- Holds a fingertip under the powered cloth strip of a rehabilitation glove, so that the finger follows the strip both ways.
- The strip is 24 mm wide and 2 mm thick, with a round end. Datum: its top face, 50 mm back from that end. The pocket is sewn to its underside.
- Nylon seats are tacked through the strip from its top, before the pocket is sewn on: two of 17 x 7 mm, centred on the datum and 16 mm ahead of it, and one 12 mm wide, from 26.5 to 43 mm ahead. On the little finger they sit 2.5 mm to one side.
- The end joint bends inside the pocket, 16 mm ahead of the datum: by 45°, in the thumb by 60°. Between the tacks the strip stretches over it by 31%, in the thumb by 42%.
- Fingertips up to 18 mm wide and 14 mm thick go in, often stiff and hard to steer.
- Opening the hand lifts the fingertip with about 4 N; in a fist the stretched strip pulls the pocket back on it with about 6 N.
- Worn against sweating skin.
- Five digits, 100,000 pieces a year.

A stiff finger has to slide in easily and then not twist, so the pocket is a close bag in 1.5 mm cloth, formed over a pad. Inside it is 21 mm wide, which leaves 3 mm beside an 18 mm finger, and 15.5 mm deep, or 14 mm under the turned-in edges. The lower corners have a radius of 8.5 mm, near the round of a fingertip.

It is 51 mm long: the 50 mm to the strip's end and 1 mm beyond the datum. The closed end follows the strip's round end and takes the 6 N pull.

Along both sides the cloth turns in by 6 mm under the strip. One row of stitches down the middle of that allowance carries the lift, and no raw edge shows along the sides. The allowance's edge is thinned over 1 mm, so that it doesn't press on the finger as a step. A cross slit, 10 x 4 mm, lies near the mouth.

The sides are sewn to a strip that stretches by up to 42%, so cloth and stitches have to give as much: a laminate with 45% stretch along the finger, under a zigzag.

The row needs a machine's post under it, and a closed bag 21 mm wide is too narrow for one. So the cloth is cut open down the middle of the underside and on up the round end, to 3 mm below the strip. A cut that stopped where the round begins would leave the row's bend, 7 mm further on, shut in. Either edge has 3 mm more, which runs out at the top of the cut. The edges are turned outward, so that they don't press on the finger, and a row through both closes them; it breaks off at the cross slit. They stand out raw by 3 mm, under the finger and ahead of its tip, and make the pocket 54 mm long over all. The closing stitches in the end share the 6 N pull, which is less than a single sewing thread bears, about 10 N.

The row along the sides runs 7 mm from the middle line, under seats that reach 8.5 mm, so it can't be sewn once they are on, as the brief has it. The designer of the glove's assembly is asked to change the order: the row is sewn first, then the seats are tacked on from the strip's top, with the pocket open below, and the underside is closed last. Where the tacks meet the turned-in cloth, they then pass through 3.5 mm instead of 2 mm.

The model, in build123d:

```python
"""Finger pocket."""

from build123d import *

PITCH = 16  # seat to seat on the strip
JOINT = 2
CLOTH = 2
POCKET_T = 1.5
STRIP_W = 24
TIP_L = 18
SEAM = 6  # one cloth lies so far over another where they are lapped
POCKET_DEEP, POCKET_R, POCKET_LAP, SEAM_R, SKIVE = 15.5, 8.5, 1, 2, 1
POCKET_EDGE = STRIP_W / 2 - SEAM_R - SEAM
SLIT_AT, SLIT_L, SLIT_W = 6.5, 10, 4
SEAM_GAP = 0.3
CLOSING = 3  # so much more cloth has either edge of the cut down the underside
CUT_TOP = -CLOTH - SEAM_R - 1  # the cut runs up the round end to just below the turned-in cloth


def contour(corners):
    """A flat outline from corners (x, y) or (x, y, radius)."""
    with BuildSketch() as sketch:
        Polygon(*[corner[:2] for corner in corners], align=None)
        for x, y, radius in (corner for corner in corners if len(corner) > 2):
            fillet(sketch.vertices().sort_by_distance((x, y, 0))[0], radius)
    return sketch.sketch


def round_finger(corners, start):
    """Half a section, mirrored, carried from x = start along the strip and round the fingertip."""
    side, nose = Plane.YZ * contour(corners), JOINT * PITCH + TIP_L - STRIP_W / 2
    with BuildPart() as part:
        extrude(Pos(start, 0, 0) * side, amount=nose - start, dir=(1, 0, 0))
        mirror(about=Plane.XZ)
        revolve(Pos(nose, 0, 0) * side, Axis((nose, 0, 0), (0, 0, -1)), 180)
    return part.part


def pocket_line(out):
    """From the bottom of a pocket to the skived edge of its allowance, out from the inside. The allowance is turned in
    under the strip, and top-stitched down its middle on a post-bed machine, with the underside open. Then the seats are
    tacked on, and the underside is closed last."""
    half, bottom, top = STRIP_W / 2 - POCKET_T + out, -CLOTH - POCKET_DEEP - out, -CLOTH - POCKET_T + out
    return [(0, bottom), (half, bottom, POCKET_R + out), (half, top, SEAM_R - POCKET_T + out), (POCKET_EDGE + SKIVE * (1 - out / POCKET_T), top)]


def pocket_slit():
    with BuildPart() as slit:
        with BuildSketch():
            with Locations((SLIT_AT, 0)):
                SlotOverall(SLIT_L, SLIT_W, rotation=90)
        extrude(amount=40, both=True)
    return slit.part


def closing_edges():
    """Both edges of the cut, turned outward along the underside and up the round end, where they run out."""
    end, bottom, mid = JOINT * PITCH + TIP_L, -CLOTH - POCKET_DEEP - POCKET_T, POCKET_T / 2
    side = Plane.XZ * contour([
        (-POCKET_LAP, bottom + mid), (-POCKET_LAP, bottom - CLOSING), (end + CLOSING, bottom - CLOSING, POCKET_R + POCKET_T + CLOSING),
        (end + CLOSING, CUT_TOP - CLOSING), (end - mid, CUT_TOP), (end - mid, bottom + mid, POCKET_R + mid),
    ])
    with BuildPart() as edges:
        extrude(side, amount=POCKET_T + SEAM_GAP / 2, both=True)
    return edges.part


def closing_cut():
    with BuildPart() as cut:
        with Locations((0, 0, CUT_TOP)):
            Box(200, SEAM_GAP, 40, align=(Align.CENTER, Align.CENTER, Align.MAX))
    return cut.part


shell, slit = round_finger(pocket_line(POCKET_T) + pocket_line(0)[::-1], -POCKET_LAP), pocket_slit()
edges, cut = closing_edges(), closing_cut()
with BuildPart() as part:
    add(shell)
    add(edges)
    add(cut, mode=Mode.SUBTRACT)
    add(slit, mode=Mode.SUBTRACT)

result = part.part
```
